Please draw the left outer skin for the base of a delivery robot. It is welded to its neighbours, ground and painted white, and gets knocked by chairs.

Datum is the robot's centre on the floor; x left, y rearward, z up, in mm.
- Outer face at x 180, bottom edge at z 97, top edge level with the top plate at z 342.
- Lower front: a wrapped panel, z 97 to 195, comes round the corner and ends at y −200.
- Upper front: a flat panel between the skins, its face at y −240.
- Rear: a flat panel, outer face y 240, whose edge is at x 168.
- A laser scanner at x 0, y −184 needs a free view from z 195 to 245, to 40 degrees behind its side. The slot's back wall reaches the skin at y −25.
- A side member stands against the inside, at x 178.8.

Quantity: 300 a year.

The panel closes a side and leaves the scanner its view. It carries little, as the member behind it does that, so 1.2 mm DC01 is enough. It is laser cut flat, with one fold.

The fold is at the rear: a 12 mm return with an outside radius of 4 mm meets the rear panel's edge at x 168. The visible corner is thus a clean bend, and the weld lies on a flat face where it can be ground.

The scanner's slot is cut from the front edge back to y −25, 50 mm high. Seen from the scanner that is atan(159/180) = 41 degrees behind its side. Above the slot a strip 97 mm high runs on to y −240 and covers the end of the upper front panel. Below it the panel stops at y −200, where it butts against the wrapped front.

There are no holes, so nothing breaks the painted face.

The part in CadQuery (millimetres):

```python
"""Left side panel."""

import cadquery as cq

SKIN = 1.2
WIDTH = 360
LENGTH = 480
SIDE, END = WIDTH / 2, LENGTH / 2
SKIRT_Z, SLOT_Z, SLOT_TOP, DECK_Z = 97, 195, 245, 342
REAR_R = 4
RETURN_W = 12
SHELL_SEAM = -200  # butt welded over the side members and ground flush, as one deep U would strike the press brake
SLOT_END = -25

opening = [(-END, SKIRT_Z), (SHELL_SEAM, SKIRT_Z), (SHELL_SEAM, SLOT_Z), (SLOT_END, SLOT_Z), (SLOT_END, SLOT_TOP), (-END, SLOT_TOP)]

panel = (
    cq.Workplane("XY", origin=(0, 0, SKIRT_Z))
    .moveTo(SIDE, -END)
    .lineTo(SIDE, END - REAR_R)
    .tangentArcPoint((SIDE - REAR_R, END), relative=False)
    .lineTo(SIDE - RETURN_W, END)
    .lineTo(SIDE - RETURN_W, END - SKIN)
    .lineTo(SIDE - REAR_R, END - SKIN)
    .tangentArcPoint((SIDE - SKIN, END - REAR_R), relative=False)
    .lineTo(SIDE - SKIN, -END)
    .close()
    .extrude(DECK_Z - SKIRT_Z)
    .cut(cq.Workplane("YZ").polyline(opening).close().extrude(WIDTH))
)

result = panel
```
